Please draw the wheel that brings power to a servo's second intermediate gear. Its teeth start at z = 0, and 3,000 are needed yearly.

It is driven at 3.85:1 by a 13-tooth pinion (module 0.3, shift +0.25) 9.45 mm away, with teeth from z = -0.2 to 2.75. It must turn its own pinion, which sits much higher: stub teeth of module 0.4, 10 teeth, shift +0.4, 4.3 mm over the tips, from z = 3.8 to a shoulder at 5.9. About 0.62 N m passes at stall.

In between, on the same axis, stands a fixed turret, 8 mm across, with its top at z = 3.6. On the driving pinion's axis another pinion, 6.9 mm across, turns from z = 3 upward and must not be touched. The gears run greased, and this one has 0.1 mm of end play.

The turret fills the place where a flat wheel would have its hub. The wheel therefore becomes a toothed rim with a drum above it, hollow from below and closed at the top, where the stub teeth are.

The hollow is 8.6 mm across, 0.3 mm clear of the turret all round, and 3.8 mm deep. Outside, the other pinion leaves a radius of 9.45 - 3.45 = 6.0 mm. The drum takes 5.85 mm, which makes its wall 1.55 mm.

The rim has 50 teeth of module 0.3, shifted by -0.25 to suit the centres. It is 2.6 mm thick and passes 0.4 mm under that pinion.

The drum's top is 2.1 mm thick, with a broached hole in the form of the stub teeth. It grips their tips by 0.02 mm, and their flanks carry the 0.62 N m.

Stainless 420 is turned, broached, hobbed and hardened to 53 HRC.

The part in build123d (millimetres):

```python
"""Second wheel."""

import math
from collections import namedtuple
from build123d import *

Gear = namedtuple("Gear", "module teeth shift")
PRESSURE_ANGLE = 20
FIRST_PINION, SECOND_WHEEL = Gear(0.3, 13, 0.25), Gear(0.3, 50, -0.25)
SECOND_PINION = Gear(0.4, 10, 0.4)
THIRD_PINION = Gear(0.5, 11, 0.4)
BACKLASH = 0.01  # off each tooth's thickness; with the bores' play, 0.5 degrees at the output
EDGE_BREAK = 0.1


def tip_d(gear):
    return gear.module * (gear.teeth + 2 + 2 * gear.shift)


def root_d(gear):
    return gear.module * (gear.teeth - 2.5 + 2 * gear.shift)


def base_d(gear):
    return gear.module * gear.teeth * math.cos(math.radians(PRESSURE_ANGLE))


SHIM_T = 0.2
PRESS, LIGHT_PRESS = 0.02, 0.01  # interference on a diameter
SECOND_STUB_D = 4.3
STUB_PRESS = {FIRST_PINION: LIGHT_PRESS, SECOND_PINION: PRESS, THIRD_PINION: PRESS}  # on the stubs' ground tips; the thin first pinion takes less, and so keeps its running play
SECOND_WHEEL_T = 2.6
DRUM_D, DRUM_H, DRUM_CHAMFER = 11.7, 5.9, 0.6
DRUM_HOLLOW_D = 8.6
TURRET_Z = 29.2
SECOND_WHEEL_Z, SECOND_Z = 25.6, TURRET_Z + SHIM_T
ON_BASE = (Align.CENTER, Align.CENTER, Align.MIN)


def flank(gear, radius, thinner):
    """Half the angle that a tooth takes at this radius."""
    pressure = math.radians(PRESSURE_ANGLE)
    base = gear.module * gear.teeth / 2 * math.cos(pressure)
    roll = math.acos(base / max(radius, base))
    thick = math.pi / 2 + 2 * gear.shift * math.tan(pressure) - thinner / gear.module
    return thick / gear.teeth + math.tan(pressure) - pressure - math.tan(roll) + roll


def toothed(gear, inside, outside, thinner=BACKLASH):
    """A gear's outline between the diameters inside and outside, with a tooth on +x."""
    root, tip, pitch = inside / 2, outside / 2, 2 * math.pi / gear.teeth
    foot = max(root, base_d(gear) / 2)
    radii = [foot, foot + 0.4 * (tip - foot), tip]
    polar = lambda r, a: Vector(r * math.cos(a), r * math.sin(a))
    edges = []
    for k in range(gear.teeth):
        for side in (-1, 1):
            points = [polar(r, k * pitch + side * flank(gear, r, thinner)) for r in radii]
            edges.append(Edge.make_three_point_arc(*points))
            if foot > root:
                edges.append(Edge.make_line(points[0] * (root / foot), points[0]))
        land, gap = flank(gear, tip, thinner), pitch / 2 - flank(gear, foot, thinner)
        edges.append(Edge.make_three_point_arc(*[polar(tip, k * pitch + s * land) for s in (-1, 0, 1)]))
        edges.append(Edge.make_three_point_arc(*[polar(root, (k + 0.5) * pitch + s * gap) for s in (-1, 0, 1)]))
    outline = Face(Wire(edges))
    return outline if outline.normal_at().Z > 0 else -outline


def tooth_gaps(gear):
    with BuildSketch() as gaps:
        Circle(tip_d(gear) / 2 + 1)
        add(toothed(gear, root_d(gear), tip_d(gear) + 0.02), mode=Mode.SUBTRACT)
    return gaps.sketch


def stub_socket(pinion, stub_d):
    """The broached hole that grips a pinion's stub teeth by their tips; its flanks are size on size, and end at the base circle, clear of the hobbed root fillets."""
    return toothed(pinion, base_d(pinion), stub_d - STUB_PRESS[pinion])


def half_section(points):
    with BuildSketch(Plane.XZ) as section:
        with BuildLine():
            Polyline(*points, close=True)
        make_face()
    return section.sketch


def rim(gear, z0, z1):
    """The tips of a gear blank from z0 to z1, with both edges broken."""
    r = tip_d(gear) / 2
    return [(r - EDGE_BREAK, z0), (r, z0 + EDGE_BREAK), (r, z1 - EDGE_BREAK), (r - EDGE_BREAK, z1)]


def drum_section():
    r = DRUM_D / 2
    return [*rim(SECOND_WHEEL, 0, SECOND_WHEEL_T), (r, SECOND_WHEEL_T), (r, DRUM_H - DRUM_CHAMFER), (r - DRUM_CHAMFER, DRUM_H)]


with BuildPart() as wheel:
    revolve(half_section([(0, 0), *drum_section(), (0, DRUM_H)]), Axis.Z)
    Cylinder(DRUM_HOLLOW_D / 2, SECOND_Z - SECOND_WHEEL_Z, align=ON_BASE, mode=Mode.SUBTRACT)
    extrude(tooth_gaps(SECOND_WHEEL), amount=SECOND_WHEEL_T, mode=Mode.SUBTRACT)
    extrude(stub_socket(SECOND_PINION, SECOND_STUB_D), amount=DRUM_H, mode=Mode.SUBTRACT)

result = wheel.part
```
